Ten a year are wanted of the part that joins a robot thumb's soft pad and touch sensor to its last bone. Take x from the last joint's axis and z toward the pad. The bone's flat seat is at z = -1; it starts at x = 10.7, in front of a step that rises to z = 2.5, and ends at x = 26. It has an opening from x = 11 to 18.5, 11.2 mm wide with a round front, and a 1.8 mm screw hole at x = 22 whose head seats at z = -2.7. The rubber pad covers x = 11 to 33, is 24 mm wide and reaches z = 8.5. A 5 mm sensor disc sits under the rubber at x = 26; its tail, 2.8 mm wide, turns down at x = 28.6 to 28.9 to a connector below, in front of the bone. The pad is pressed with 30 N.

The carrier is a plate with a raised core. The plate, 1.8 mm thick, stands 0.3 mm proud of the pad at the sides, so the rubber's edge is backed all round. At the back it stops 0.15 mm short of the bone's step. The core, 15 × 12 mm and 3.2 mm high, fills the pad's inside: it gives the rubber walls to bond to, and puts the sensor on a firm bed at z = 4.

A key 1.2 mm deep enters the bone's opening with 0.2 mm of play at the sides and stops the carrier turning, so one 1.6 mm tapping screw from behind holds it. The screw bites 3.3 mm.

A slot of 1 × 3.4 mm lets the sensor's tail down in front of the bone. Ahead of it only the plate carries load: 30 N × 4 mm bends the 15 mm of width beside the slot with some 15 MPa, which printed resin bears. Supports go on the underside, away from the rubber and the sensor. Their marks are sanded flat, as the plate seats there and its rim shows beside the bone.

The model, in CadQuery:

```python
"""Thumb carrier."""

import cadquery as cq

PIP_IN = 5.6
NOSE_TOP = -1
CARRIER_TOP = 0.8
CORE_TOP = 4
TIP_START = 11
TIP_END = 33
TIP_HALF = 12
TIP_SCREW = 22
SENSOR_X = TIP_END - 7

# The plate on the bone, with a key that lies in the bone's opening.
inset = -0.3
half = TIP_HALF - inset
start = TIP_START + 0.5 * inset
end = TIP_END - 1.2 * inset
tip_plate = (
    cq.Workplane("XY", origin=(start, 0, NOSE_TOP))
    .box(end - start, 2 * half, CARRIER_TOP - NOSE_TOP, centered=(False, True, False))
    .edges("|Z").edges("<X").fillet(0.4 * half)
    .edges("|Z").edges(">X").fillet(0.95 * half)
)

key_half = PIP_IN - 0.2
key_start = TIP_START + 0.4
key_end = TIP_SCREW - 3.7
key = (
    cq.Workplane("XY", origin=(0, 0, NOSE_TOP - 1.2))
    .moveTo(key_end - key_half, -key_half)
    .threePointArc((key_end, 0), (key_end - key_half, key_half))
    .tangentArcPoint((key_start, key_half - 1.5), relative=False)
    .lineTo(key_start, 1.5 - key_half)
    .tangentArcPoint((key_end - key_half, -key_half), relative=False)
    .close()
    .extrude(1.2)
)

tip_core = (
    cq.Workplane("XY", origin=(TIP_START + 3, 0, CARRIER_TOP))
    .box(TIP_END - TIP_START - 7, TIP_HALF, CORE_TOP - CARRIER_TOP, centered=(False, True, False))
    .edges("|Z").fillet(3)
)

carrier = (
    tip_plate.union(key)
    .union(tip_core)
    .faces(">Z").workplane(origin=(TIP_SCREW, 0, CORE_TOP))
    .hole(1.25)
    .faces(">Z").workplane(origin=(SENSOR_X + 2.9, 0, CORE_TOP))
    .rect(1, 2 * 1.7)
    .cutThruAll()
)

result = carrier
```
